- Sits between a mirror frame and the control box bolted under it.
- Datum: x from the frame's middle, y forward from the frame's back. The frame's underside is flat and 37 mm deep.
- Four M4 studs stand 13 mm down from it at x ±100 and ±165, y 19.5. They must also pass the box's 1.5 mm sheet, a 0.8 mm washer and a 3.2 mm nut.
- A cable grommet, 7.5 mm across, sticks out of the frame at x 150, y 5.3, and its sleeve runs down into the box.
- The ends of the box's cover rise 2 mm above the sheet that is bolted on. Their inner faces are at x ±182.5.
- Someone may lean on the box with 200 N, 56 mm in front of the frame's back.
- 300 a year; visible from the side.

The thickness is bounded on both sides. It must exceed 2 mm, or the cover's ends hit the frame. The studs leave 13 - 5.5 = 7.5 mm. At 6 mm the cover clears the frame by 4 mm and 1.5 mm of stud is left beyond the nut.

The bar is 360 mm long, so it fits between the cover's ends with 2.5 mm at each. It is 35 mm wide, from y 2 to the frame's front. Leaning on the box pries it about the bar's rear edge, and each stud is pulled with 200 x 54 / 17.5 / 4 = 154 N. A narrower bar would shorten the 17.5 mm lever and raise that pull.

The stud holes are 6 mm, which gives 1 mm all round. A notch 10 mm wide, open to the back, clears grommet and sleeve.

It is laser cut from aluminium 5052-H32 plate and powder coated, flat on both faces.

CAD program (CadQuery, mm):

```python
"""Spacer bar."""

import cadquery as cq

GLASS_T = 4
FILM_T = 0.2
CUSHION_T = 3
SQUEEZE = 1
DIFFUSER_T = 1.5
STRIP_Z = 19.5
BACK_T = 1.2
WALL = 1.5
LAND = 3
FILM_Z = BACK_T + CUSHION_T - SQUEEZE
JAW_Z = FILM_Z + FILM_T + GLASS_T + CUSHION_T - SQUEEZE + DIFFUSER_T
DECK = JAW_Z + WALL  # the back of the light chamber
FLOOR = DECK - LAND
LEAD = (150, (BACK_T + FLOOR) / 2)  # the harness leaves the rear channel
HANGERS = [(s * x, STRIP_Z) for s in (-1, 1) for x in (100, 165)]  # studs that carry the box
BAR_L, BAR_W, BAR_T, BAR_NOTCH = 360, 35, 6, 10  # fills the gap between frame and box

holes = cq.Workplane("XY").pushPoints(HANGERS).circle(BAR_T / 2).extrude(BAR_T)
notch = (
    cq.Workplane("XY")
    .center(LEAD[0], 0)
    .slot2D(2 * LEAD[1] + BAR_NOTCH, BAR_NOTCH, 90)
    .extrude(BAR_T)
)  # clears the grommet

bar = (
    cq.Workplane("XY", origin=(0, STRIP_Z, 0))
    .box(BAR_L, BAR_W, BAR_T, centered=(True, True, False))
    .edges("|Z")
    .fillet(2)
    .cut(holes)
    .cut(notch)
)

result = bar
```
